Each jaw of a brick gripper has two upper arms, pushed by one air cylinder each. Two rungs a jaw tie the arms together, so that they move as one when a cylinder lags.

- Arms: 120 mm wide, 80 mm deep, corners rounded to 16 mm, inner faces 680 mm apart, 340 mm long from the knee at their lower end.
- Load on a rung: 2 kN across it, in the direction of the arms' depth, as one end is pushed ahead of the other.
- Tightest moment: jaws shut empty. The knee's centre is then 566 mm from the machine's middle, and the arm leans 17.4 degrees inward from upright. Fixed guide bars, 530 mm from the middle, pass between the arms; keep at least 5 mm from them.
- 80 a year, in brick dust.

The guide bars decide this piece. A rung has to be shallow in the direction of the arms' depth, and set toward the machine's middle. I use 70 x 30 x 4 mm tube laid flat, 20 mm inward of the arms' centreline. The lower one sits 165 mm from the knee and passes the bars by 9 mm. On the centreline it would hit them. The upper one, at 305 mm, ends level with the arm's tip.

Laid flat, the tube bends about its weaker axis. With both ends welded, 2 kN over half of 680 mm gives 680 N m. The modulus is about 6300 mm³, so the stress is 108 MPa. S355, like the arms, has ample strength for that. But the load returns with every late cylinder, and there a better steel doesn't help, as the end welds set the life. A fillet-welded tube end is usually reckoned at 36 MPa for 2 million loads. 108 MPa is three times that, which leaves 2 million / 3³, or about 74,000 full loads, if they all come from the same side. A cylinder that is late in shutting may be late in opening too, and that turns the load round. The stress then swings by 216 MPa, six times the 36, which leaves 2 million / 6³, or about 9,300 grips. That will do only if a full lag is rare: the end welds must be looked over for cracks at every service, and a cylinder that keeps lagging put right at once.

The ends are sawn square to fit between the arms. The rung's inner 70 mm wall falls on the arms' rounded corners and stands 1.6 to 4.4 mm off them. That gap must be filled with weld through the whole wall; a plain fillet over it won't do.

The model, in CadQuery:

```python
"""Jaw rung."""

import cadquery as cq

ARM_X = 400
ARM_W = 120
RUNG_W, RUNG_H, RUNG_WALL = 70, 30, 4


def stock(w, h, wall, length):
    """A length of box bar along x, about the origin."""
    outer = (
        cq.Workplane("YZ")
        .rect(w, h)
        .extrude(length / 2, both=True)
        .edges("|X")
        .fillet(2 * wall)
    )
    bore = (
        cq.Workplane("YZ")
        .rect(w - 2 * wall, h - 2 * wall)
        .extrude(length / 2, both=True)
        .edges("|X")
        .fillet(wall)
    )
    return outer.cut(bore)


length = 2 * ARM_X - ARM_W

result = stock(RUNG_W, RUNG_H, RUNG_WALL, length)
```
